- Closes the strainer of a spraying drone's pump. The farmer opens it by hand, often daily, with wet gloves.
- Datum: the end face of the strainer's round barrel.
- Barrel: outside thread M53 × 1.5, from 2 to 12 mm behind the end face; the plain end before it is 51 mm across.
- Seal: a 48 × 2 mm O-ring lies on the end face.
- Strainer element: stands 1.5 mm out of the barrel and must be kept from sliding out.
- Pump casings on both sides come up to 15.5 mm behind the end face; there is free space beyond it.
- Suction side, so nearly no pressure, but a leak lets air into the pumps.
- No valve between tank and strainer: up to half a metre of liquid stands above the cap, and runs out if it is opened before the tank is empty.
- Pesticide, fertiliser, powder in the thread.
- 40,000 a year.

Gloved hands decide the outside. The cap is 60 mm across with eight ribs that bring it to about 65 mm, and a bar 44 mm long stands 8 mm out of its face for fingers or a stick. The skirt ends 12 mm behind the barrel's end, clear of the pump casings.

Whoever opens it under a full tank gets up to 40 litres of pesticide over the gloves, and a plain face wouldn't say so. So the face reads EMPTY TANK on one side of the bar and FIRST on the other, in letters 5 mm high and raised 0.5 mm. They only warn: nothing in the cap holds the liquid back.

Its floor does two jobs. It meets the strainer element, which stands 1.5 mm proud, and so holds it in. The same 1.5 mm is then the gap for the 2 mm O-ring, which is squeezed by a quarter each time and not by how hard somebody turns.

Glass-filled polypropylene resists the chemicals and holds a thread. I mould the cap with a plain bore and cut the M53 × 1.5 thread on a lathe, so the mould opens straight and needs no unscrewing core. Floor and skirt are 3 to 4 mm thick, which leaves 3 to 3.5 mm outside the thread.

The part in CadQuery (millimetres):

```python
"""Strainer cap. The barrel's end face is at z = 44, and the cap's mouth points to -z."""

import math
import cadquery as cq

BARREL_D = 53
BARREL_THREAD = (32, 42)
CAP_FLOOR = 45.5
WARNING, LETTER_PITCH = {8.5: "EMPTY TANK", -8.5: "FIRST"}, 4.2  # y of each line, on both sides of the bar
STEM, ROOF, WAIST = (-1.1, -2.5, -1.1, 2.5), (-1.1, 2.1, 1.5, 2.1), (-1.1, 0, 1.1, 0)
BOWL = [STEM, (-1.1, 2.1, 1.1, 2.1), WAIST, (1.1, -0.4, 1.1, 2.5)]
# Strokes of each letter, about its middle: x and y of both ends
LETTERS = {
    " ": [],
    "A": [(-1.3, -2.5, -0.3, 2.5), (1.3, -2.5, 0.3, 2.5), (-0.9, -0.9, 0.9, -0.9)],
    "E": [STEM, ROOF, WAIST, (-1.1, -2.1, 1.5, -2.1)],
    "F": [STEM, ROOF, WAIST],
    "I": [(0, -2.5, 0, 2.5)],
    "K": [STEM, (-1, -0.4, 1.1, 2.5), (-0.8, 0, 1.1, -2.5)],
    "M": [(-1.5, -2.5, -1.5, 2.5), (1.5, -2.5, 1.5, 2.5), (-1.3, 2.5, -0.1, -0.5), (1.3, 2.5, 0.1, -0.5)],
    "N": [STEM, (1.1, -2.5, 1.1, 2.5), (-0.9, 2.5, 0.9, -2.5)],
    "P": BOWL,
    "R": [*BOWL, (0.1, 0, 1.1, -2.5)],
    "S": [ROOF, (-1.1, -0.4, -1.1, 2.5), WAIST, (1.1, -2.5, 1.1, 0.4), (-1.5, -2.1, 1.1, -2.1)],
    "T": [(-1.5, 2.1, 1.5, 2.1), (0, -2.5, 0, 2.1)],
    "Y": [(-1.1, 2.5, -0.1, -0.3), (1.1, 2.5, 0.1, -0.3), (0, -2.5, 0, 0.3)],
}


def stroke(x, y, far_x, far_y):
    """Outline of a letter's stroke, 0.8 wide."""
    i, j = (0, 0.4) if y == far_y else (math.copysign(0.4, y - far_y), 0)
    return [(x - i, y - j), (far_x - i, far_y - j), (far_x + i, far_y + j), (x + i, y + j)]


def strainer_cap_moulding():
    mouth, top = BARREL_THREAD[0], CAP_FLOOR + 3
    part = (
        cq.Workplane("XZ")
        .polyline([(0, top), (29.4, top), (30, mouth), (25.8, mouth), (25.65, CAP_FLOOR), (0, CAP_FLOOR)])
        .close()
        .revolve(360, (0, 0, 0), (0, 1, 0))
        .faces(">Z")
        .edges()
        .fillet(2)
    )
    grips = (
        cq.Workplane("XY", origin=(0, 0, mouth))
        .polarArray(30.5, 0, 360, 8)
        .rect(4, 4)
        .extrude(top - 2.5 - mouth, taper=2)
    )
    bar = cq.Workplane("XY", origin=(0, 0, top - 0.5)).rect(44, 3).extrude(8.5, taper=2)
    part = part.union(grips).union(bar)
    for y, line in WARNING.items():  # raised letters
        for k, letter in enumerate(line):
            x = (k - (len(line) - 1) / 2) * LETTER_PITCH
            for ends in LETTERS[letter]:
                part = part.union(
                    cq.Workplane("XY", origin=(x, y, top - 0.5)).polyline(stroke(*ends)).close().extrude(1, taper=2)
                )
    return part


barrel = cq.Workplane("XY", origin=(0, 0, BARREL_THREAD[1] + 1)).circle(BARREL_D / 2).extrude(-20)

result = strainer_cap_moulding().cut(barrel)
```
